Two sliders at the ends of a robot's leg are driven on one side only, and this bar ties them together on the other side so that they stay square. Measured from the leg's middle, with z along it, the sliders' ears begin at z ±58 and are 4 mm thick, with M2 screw holes at x 16.5, y -24 and notches from x 10.15 to 12.75; beyond z ±58 the sliders' walls stand at y -21.5. The housing leaves room out to x 20 and y -27.9, the bar takes at most 61 N of push or pull, half the drive's stall, and twenty a year are wanted, as light as they can be.

With only 61 N to carry, most of a solid bar would be dead weight. I hollow it from behind over the middle 103 mm, leaving an angle: a 1 mm outer plate and a 0.9 mm plate at right angles to it. Its section is about 14 mm², so a pull gives 61/14 = 4.4 MPa on average. The screws sit 3.0 mm in x and 1.8 mm in y off the angle's centroid; if the ends were free to tilt, that bending would bring the peak to about 23 MPa, against some 30 MPa for ABS printed along the pull. A push asks more of it: the angle's least second moment is 27 mm⁴, and with E = 2000 MPa and 116 mm between the ears it buckles at π² × 2000 × 27/116² = 40 N on free ends, but at four times that, 158 N, on ends held square. So it carries the 61 N only while its flat ends are screwed tight to the ears.

The last 6.5 mm at each end stay solid to hold an M2 insert. A 2.2 mm wide tenon goes on 4 mm into the ear's notch with 0.2 mm beside it; its tip is bevelled so that it finds the notch and rides up on the slider's wall. The bar keeps 0.5 mm from the housing on both sides. The edge at x 10.35 is straight. A row of 19 rack teeth of module 1.75, as on the driven side, would meet no pinion here and would add about 1.2 g to the bar's 2.3 g. The sums above don't count on them. It is ABS, printed lying on its outer face, which puts the layers along the pull.

The part in build123d (millimetres):

```python
"""Idle rack. It meets no pinion and only ties the sliders, so it has no teeth and is hollowed to an angle from behind"""

from build123d import *

SEAT_PLAY = 0.2  # between a tenon and the slider's wall
LEAD_IN, WIDE_LEAD_IN = 0.4, 0.8
THIN_T, RIB_T = 0.9, 1.6  # two beads, and four
M2_INSERT = 3
INSERT_HOLE_L = 5.5
SERVO_SIDE = 36
SERVO_FRONT = -22
SERVO_MID = SERVO_FRONT + SERVO_SIDE / 2
HORN_PROUD = 2
WHEEL_R = 125
FOOT_T = 10
LEG_HALF = WHEEL_R - FOOT_T
HOUSING_W = 52
BACK = HOUSING_W / 2
WALL = 1
LUG_T = 6  # lugs of the housing, which reach in to x 20
GUARD_GAP = 0.5
SLIDER_D = 43
SLIDER_L = 57
EAR_T = 4
SLIDER_Z = LEG_HALF - SLIDER_L
MODULE = 1.75
PINION_TEETH = 14
PROFILE_SHIFT = 0.3 * MODULE  # against undercut
PITCH_R = MODULE * PINION_TEETH / 2
PINION_W = 7.4
PINION_Y = SERVO_SIDE / 2 + HORN_PROUD
IDLE_RACK_W = 6.5
RACK_OUT = PINION_Y + PINION_W
RACK_LINE, RACK_BACK = SERVO_MID + PITCH_R + PROFILE_SHIFT, BACK - LUG_T - GUARD_GAP
RACK_ROOT = RACK_LINE + 0.9 * MODULE  # the straight edge, where the driven rack has the roots of its teeth
RACK_END, TENON_W = 6.5, 2.2
RACK_SCREW_X, RACK_SCREW_Y = 16.5, 24
DOWN = (Align.CENTER, Align.CENTER, Align.MAX)


def prism(plane, points, start, end, mode=Mode.ADD):
    """A polygon on the plane, drawn out along its normal from start to end."""
    with BuildSketch(plane.offset(start)) as outline:
        with BuildLine():
            Polyline(*points, close=True)
        make_face()
    extrude(outline.sketch, amount=end - start, dir=plane.z_dir, mode=mode)


def rack_bar(width):
    """A solid bar along Z behind the -Y face. Its straight edge faces -X; a pointed tenon at each end enters a slider's ear."""
    root, tenon, end = RACK_ROOT, RACK_ROOT + TENON_W, SLIDER_Z + EAR_T
    with BuildPart() as rack:
        with BuildSketch(Plane.XZ.offset(RACK_OUT - width)):
            with BuildLine():
                Polyline((root, 0), (root, end - WIDE_LEAD_IN), (root + WIDE_LEAD_IN, end), (tenon - WIDE_LEAD_IN, end), (tenon, end - WIDE_LEAD_IN), (tenon, SLIDER_Z), (RACK_BACK - LEAD_IN, SLIDER_Z), (RACK_BACK, SLIDER_Z - LEAD_IN), (RACK_BACK, 0), close=True)
            make_face()
            mirror(about=Plane.XZ)
        extrude(amount=width)
        for way in (1, -1):
            with Locations(Plane((RACK_SCREW_X, -RACK_SCREW_Y, way * SLIDER_Z), z_dir=(0, 0, way))):
                Cylinder(M2_INSERT / 2, INSERT_HOLE_L, align=DOWN, mode=Mode.SUBTRACT)
        # the tenons clear the slider's wall, and ride up on it
        wall = -SLIDER_D / 2 - SEAT_PLAY
        for way in (1, -1):
            prism(Plane.YZ, [(0, way * SLIDER_Z), (wall, way * SLIDER_Z), (wall, way * (end - RIB_T)), (wall - RIB_T, way * end), (0, way * end)], root, RACK_BACK, Mode.SUBTRACT)
    return rack.part


with BuildPart() as rack:
    add(rack_bar(IDLE_RACK_W))
    with Locations((RACK_ROOT + THIN_T, WALL - RACK_OUT, 0)):
        Box(RACK_BACK - RACK_ROOT, IDLE_RACK_W, 2 * (SLIDER_Z - RACK_END), align=(Align.MIN, Align.MIN, Align.CENTER), mode=Mode.SUBTRACT)

result = rack.part
```
